Two of these close the ends of an actuator's frame, where dirt could enter between a fixed leg and the table sliding over it, and through a 24 mm slot in the square tube alongside; that makes 4,000 a year, with no working load. Measured from the leg's face and the tube's underside, the table's inner face passes 23.5 mm up and begins 1 mm out, the slot runs from 5 to 29 mm up, has its mouth rounded to 2 mm and is open for 5 mm into the tube, and an M3 screw comes through the leg 8 mm out from the tube and 5 mm from the frame's end, entering 6 mm. Tips of tool screws pass 20 mm up, between 8 and 13 mm out from the tube, and the table's end plate sweeps past from 15 mm out. The corner between leg and tube has a 1 mm radius.

The outline has to follow several neighbours closely but is the same all through, so I mill it from 6061-T6 flat bar as a 10 mm slice. That puts the single M3 thread, 7.5 mm deep, in the middle of its length.

The body stands 22.5 mm high, 1 mm under the moving table, and stops 14 mm out, 1 mm short of the end plate's path. Its outer part steps down to 19 mm, so the tool screws' tips clear it by 1 mm.

A tongue 23 mm wide fills the slot with 0.5 mm at each side. One screw alone would let the block turn; the shoulder beside the tongue, 0.3 mm from the tube, prevents that. The tongue itself cannot, as its sides would only slide along the slot. The part of the tongue above the body is cut back 1 mm inside the tube's underside, clear of the table's edge.

CAD program (FreeCAD, mm):

```python
"""End block. The origin is in the middle of the square tube, at the block's end: the leg's face is x = -17, with X up from it,
the tube's underside is y = -26.5, with -Y outward, and Z runs along the frame."""

from math import radians, tan
import FreeCAD as App
import Part
from FreeCAD import Vector

PITCH = {3: 0.5, 4: 0.7, 5: 0.8}
CORE = 53
END_SCREW_AT, END_SCREW_Y = 5, -34.5
CORNER_R = 1
ARM_SLOT_W = 24
LEG_T = 9.5
LEG_X = -CORE / 2 + LEG_T
RECESS = 43
GUIDE_H = 24
BLOCK_SEAT_X = -17.5
RAIL_SEAT_X = BLOCK_SEAT_X + GUIDE_H
TABLE_GAP = 1
END_L, END_Y0, END_TAP_L = 2 * END_SCREW_AT, -40.5, 7.5
END_GAP, TONGUE_GAP, END_R = 0.3, 0.5, 2.2
END_STEP_X, END_STEP_Y = 2, -33  # lets the tips of the tool's screws pass


def drill_depth(size, thread_l):
    return thread_l + 2 * PITCH[size]


def tapped_hole(size, thread_l, point):
    """The tool for a hole along +X from point, tapped over thread_l, with the drill's run-on and point."""
    r, core_r = size / 2, (size - PITCH[size]) / 2
    depth = drill_depth(size, thread_l)
    corners = [(0, 0), (depth + core_r / tan(radians(59)), 0), (depth, core_r), (thread_l, core_r), (thread_l, r), (0, r)]
    points = [point + Vector(x, y, 0) for x, y in corners]
    section = Part.Face(Part.makePolygon(points + points[:1]))
    return section.revolve(point, Vector(1, 0, 0), 360)


def near(shape, *points):
    """The upright edges at these (x, y) points."""
    return [e for e in shape.Edges if e.BoundBox.ZLength > END_L / 2
            and any(abs(e.CenterOfMass.x - x) + abs(e.CenterOfMass.y - y) < 1e-3 for x, y in points)]


def end_block():
    """Fills the gap under the table; the tongue closes the frame's slot, and the shoulder beside it keeps the block from turning."""
    under, top, tongue, right = -CORE / 2 - END_GAP, -RECESS / 2 - END_GAP, ARM_SLOT_W / 2 - TONGUE_GAP, RAIL_SEAT_X - TABLE_GAP
    shoulder = -CORE / 2 + TABLE_GAP
    corners = [
        (LEG_X, END_Y0), (END_STEP_X, END_Y0), (END_STEP_X, END_STEP_Y), (right, END_STEP_Y), (right, shoulder),
        (tongue, shoulder), (tongue, top), (-tongue, top), (-tongue, under), (LEG_X, under),
    ]
    points = [Vector(x, y, 0) for x, y in corners]
    outline = Part.Face(Part.makePolygon(points + points[:1]))
    block = outline.extrude(Vector(0, 0, END_L))
    block = block.makeFillet(END_R, near(block, (-tongue, under), (right, shoulder), (END_STEP_X, END_STEP_Y)))
    return block.makeChamfer(CORNER_R, near(block, (LEG_X, under)))


block = end_block()
block = block.cut(tapped_hole(3, END_TAP_L, Vector(LEG_X, END_SCREW_Y, END_L / 2)))

result = block
Part.show(result)
```
